- Closes one turn of a ball screw into a loop: it takes each ball off the track, over the shaft's crest, and one lead (10 mm) back.
- Balls: 6.35, on a 50.8 circle about the screw's axis, arriving at 1.6 m/s.
- Shaft crest at radius 25; nut bore at 25.8.
- It sits in a slot through the nut's wall, 10 wide and 27 long with round ends, slanted 35° from crosswise. The nut's outside is at radius 37.4, and nothing may stand beyond it.
- It can only go in from the bore.
- The nut's ball groove, with its root at radius 28.6, runs on empty past both sides of the slot.
- Both mouths must line up with the track, and grease must not leak through the slot.
- -10 to 60 °C.
- 24,000 a year.

An S-shaped channel in a piece this small would be slow to mill 24,000 times, so it is metal injection moulded in 42CrMo4 and hardened against the passing balls. The channel is open towards the shaft and drafted 1.5°, so that a plain core forms it.

It is 6.6 wide, 0.25 more than the ball. It lifts the ball 3.1, which clears the crest by 0.2 or more, and spreads the rise over 25° each side of the middle, because the balls arrive fast.

Two wings of a ball's section reach 8 each way and lie in the nut's empty groove. They stop the piece going outward and line its mouths up with the track. The body leaves 0.1 to 0.2 round it in the slot for epoxy, which holds and seals it.

The back lies at radius 34, inside the nut's barrel, with 2.2 of metal over the channel, less at a small dimple. Sloping facets take about 3 mm off the thick ends, for more even sintering.

The part in CadQuery (millimetres):

```python
"""Deflector."""

from math import atan, cos, degrees, pi, radians, sin, tan
import cadquery as cq

SHAFT_D = 50
LEAD = 10
BALL_D = 6.35
BALL_CIRCLE = 50.8
LEAD_ANGLE = degrees(atan(LEAD / (pi * BALL_CIRCLE)))
LAND = (BALL_CIRCLE - SHAFT_D) / 2  # from a ball's centre to the shaft's crest, and to the nut's bore
NUT_BORE = BALL_CIRCLE + 2 * LAND
SLOT_W, SLOT_L, SLOT_SLANT = 10, 27, 35
DEFLECTOR_TOP, FACET_W, FACET_SLOPE, DIMPLE_D = 34, 5.5, 18, 1.2
DEFLECTOR_FOOT, DRAFT = 22, 0.5
DEFLECTOR_PLAY = 0.15  # filled with epoxy, which holds the deflector and seals its slot
CHANNEL_W, CHANNEL_DRAFT = 6.6, 1.5
LIFT, LIFT_ANGLE, LIFT_FULLNESS, CROSS_ANGLE = 3.1, 25, 1.25, 20  # a ball's way over the crest
WING_ROOT, WING_TIP = 3.5, 8  # two wings lie along the nut's empty groove, and hold the channel in line with it


def polar(r, angle, z=0):
    return cq.Vector(r * cos(radians(angle)), r * sin(radians(angle)), z)


def ball_path(angle):
    """A ball's centre, so many degrees from the middle of the deflector, where it rises and steps back a lead."""
    rise = cos(radians(90 * min(abs(angle) / LIFT_ANGLE, 1) ** LIFT_FULLNESS)) ** 2
    cross = sin(radians(90 * max(-1, min(angle / CROSS_ANGLE, 1))))
    return polar(BALL_CIRCLE / 2 + LIFT * rise, angle, LEAD * (angle / 360 - cross / 2))


def one_turn(diameter):
    """A round section square to the helix, swept from half a turn before the x axis to half a turn after."""
    helix = cq.Wire.makeHelix(LEAD, LEAD, BALL_CIRCLE / 2)
    square = cq.Plane(
        origin=(0, 0, 0),
        xDir=(1, 0, 0),
        normal=(0, -cos(radians(LEAD_ANGLE)), -sin(radians(LEAD_ANGLE))),
    )
    return (
        cq.Workplane(square)
        .moveTo(BALL_CIRCLE / 2, 0)
        .circle(diameter / 2)
        .sweep(helix, isFrenet=True)
        .rotate((0, 0, 0), (0, 0, 1), 180)
        .translate((0, 0, -LEAD / 2))
    )


def deflector_outline():
    return (
        cq.Workplane("YZ", origin=(DEFLECTOR_FOOT, 0, 0))
        .slot2D(SLOT_L - DEFLECTOR_PLAY, SLOT_W - DEFLECTOR_PLAY, -SLOT_SLANT)
        .extrude(DEFLECTOR_TOP - DEFLECTOR_FOOT, taper=DRAFT)
    )


def channel():
    """The deflector's S-shaped channel: an arch over the balls' path, open toward the shaft."""
    r, skirt = CHANNEL_W / 2, LIFT + 1
    flare = r + skirt * tan(radians(CHANNEL_DRAFT))
    arches = []
    for angle in range(-36, 37, 4):
        ahead = ball_path(angle + 0.1) - ball_path(angle - 0.1)
        plane = cq.Plane(origin=ball_path(angle), xDir=cq.Vector(1, 0, 0).cross(ahead), normal=ahead)
        arch = (
            cq.Workplane(plane)
            .moveTo(r, 0)
            .threePointArc((0, r), (-r, 0))
            .lineTo(-flare, -skirt)
            .lineTo(flare, -skirt)
            .close()
        )
        arches.append(arch.val())
    return cq.Workplane(obj=cq.Solid.makeLoft(arches))


def deflector_wing():
    """A bar of a ball's section that follows the groove, from within the deflector out through its side."""
    return (
        cq.Workplane("YZ", origin=(DEFLECTOR_FOOT, 0, 0))
        .moveTo(-WING_ROOT, 0)
        .rect(WING_ROOT + WING_TIP, LEAD, centered=False)
        .extrude(DEFLECTOR_TOP - DEFLECTOR_FOOT, taper=DRAFT)
        .intersect(one_turn(BALL_D).translate((0, 0, LEAD / 2)))
    )


outline, passage, wing = deflector_outline(), channel(), deflector_wing()
drop = (SLOT_L - FACET_W) / 2 * tan(radians(FACET_SLOPE))

# three facets on its back
facets = (
    cq.Workplane("XY")
    .polyline([
        (0, -SLOT_L / 2),
        (DEFLECTOR_TOP - drop, -SLOT_L / 2),
        (DEFLECTOR_TOP, -FACET_W / 2),
        (DEFLECTOR_TOP, FACET_W / 2),
        (DEFLECTOR_TOP - drop, SLOT_L / 2),
        (0, SLOT_L / 2),
    ])
    .close()
    .extrude(SLOT_L, both=True)
)
bore = cq.Workplane("XY").cylinder(2 * SLOT_L, NUT_BORE / 2).rotate((0, 0, 0), (0, 0, 1), 180)
dimple = cq.Workplane("XY", origin=(DEFLECTOR_TOP, 0, 0)).sphere(DIMPLE_D / 2)

result = (
    outline
    .intersect(facets)
    .union(wing)
    .union(wing.rotate((0, 0, 0), (1, 0, 0), 180))
    .cut(bore)
    .cut(passage)
    .cut(dimple)
)
```
